Design the bearing for the slow pivots of a mower's deck lift. At each pivot an 8 mm steel lever with a reamed 16 mm hole turns about an M10 screw. On one side of the lever is a fixed steel plate with a 10.5 mm hole; on the other is a 20 × 2 mm washer under a lock nut. The lever swings 30 degrees in ten seconds, a few times an hour. The worst pivot carries 1.35 kN at rest and twice that over bumps. The parts around it are welded, so they may stand a little out of line. Expect grass juice, dust and rain, and grease only at service. Each mower has six such pivots, which makes 3,000 a year.

Slow swinging under load, with little grease, suits phosphor bronze. The bush is turned from bar and parted off, which needs no tool of its own.

It is 10.5 mm long overall: a 1.5 mm flange and a 9 mm body. The screw clamps it between plate and washer, so it stands still and the lever turns on it. The 8 mm lever keeps 1 mm of end play, which takes up welding errors and paint.

The body is 15.9 mm for the 16 mm hole, and the bore is 10.2 mm for the screw. At 2.7 kN the pressure is 2,700 / (15.9 × 8) = 21 MPa, which is low for this bronze. The 24 mm flange keeps the lever off the fixed plate, and the washer holds it at the other end.

CAD program (OpenSCAD, mm):

```openscad
// Pivot bush.

$fn = 96;

LIFT_T = 8;
CRANK_PLAY = 1;
PIVOT_D = 16;
BUSH_FLANGE = 1.5;
BUSH_LENGTH = BUSH_FLANGE + LIFT_T + CRANK_PLAY;

// Corners (r, z) of a round face from low to high; its ends step by edge, outward in a bore.
function chamfered(d, low, high, edge) =
    let (way = high > low ? 1 : -1)
    [
        [d / 2 + edge, low],
        [d / 2, low + way * abs(edge)],
        [d / 2, high - way * abs(edge)],
        [d / 2 + edge, high]
    ];

module flanged_bush(bore, body, flange, flange_t, length) {
    outside = chamfered(body, 0, length, -0.3);
    inside = chamfered(bore, length, 0, 0.2);

    rotate_extrude()
        polygon([
            [bore / 2, 0],
            each chamfered(flange, 0, flange_t, -0.2),
            [body / 2, flange_t],
            outside[2],
            outside[3],
            inside[0],
            inside[1]
        ]);
}

flanged_bush(10.2, PIVOT_D - 0.1, 24, BUSH_FLANGE, BUSH_LENGTH);
```
